- A pointer that shows from outside how far a covered slide has moved.
- It screws into the slide's M3 × 0.5 hole, which leans 15° from upright. The round seat at its mouth is 5.2 mm across and 0.8 mm deep. The thread may reach 5 mm below the seat before it meets another part.
- Along the rod, the curved cover's outer face is about 15 mm above the seat at one end of the travel and about 11 mm at the other. The rod passes a 6.6 mm slot there, closed by a slit rubber strip 0.5 mm thick, and travels 40 mm along it.
- At least 15 mm must show above the cover; no more than 30 mm.
- It is fitted last, from above, through the rubber.
- Load: the rubber's drag and a passing finger.
- Indoors, wiped clean; 10 a year.

Up to 15 mm are hidden and at least 15 must show, so the rod is 36 mm long. About 21 mm stands out at one end of the travel and 25 mm at the other, within the 30 mm allowed. At 5 mm across it clears the slot by 0.8 mm each side and fits the 5.2 mm seat.

Rod and stud are turned in one piece from 303 stainless, which cuts freely and needs no coating that the rubber could rub off. The M3 stud is 4.3 mm long, inside the 5 mm allowed. A groove 0.9 mm long and 2.4 mm across ends the thread below the shoulder, so the shoulder seats fully and takes sideways pushes.

The top edge is rounded to 2 mm for fingers. The stud's end has a 0.3 mm chamfer to find the thread.

CAD program (FreeCAD, mm):

```python
"""Actuator rod."""

import FreeCAD as App
import Part
from FreeCAD import Vector

ROD_D = 5
ROD_L = 36
STUD_D = 3
STUD_L = 4.3


def turned(*points):
    """A body of revolution about Z through (radius, z) points."""
    outline = [Vector(r, 0, z) for r, z in points]
    profile = Part.Face(Part.makePolygon(outline + outline[:1]))
    return profile.revolve(Vector(0, 0, 0), Vector(0, 0, 1), 360)


rod = turned((0, -STUD_L), (STUD_D / 2 - 0.3, -STUD_L), (STUD_D / 2, 0.3 - STUD_L), (STUD_D / 2, -0.9), (STUD_D / 2 - 0.3, -0.9), (STUD_D / 2 - 0.3, 0),
             (ROD_D / 2, 0), (ROD_D / 2, ROD_L), (0, ROD_L))
rod = rod.makeFillet(2, [e for e in rod.Edges if e.Length > 1e-6 and e.CenterOfMass.z > ROD_L - 0.01])

result = rod
Part.show(result)
```
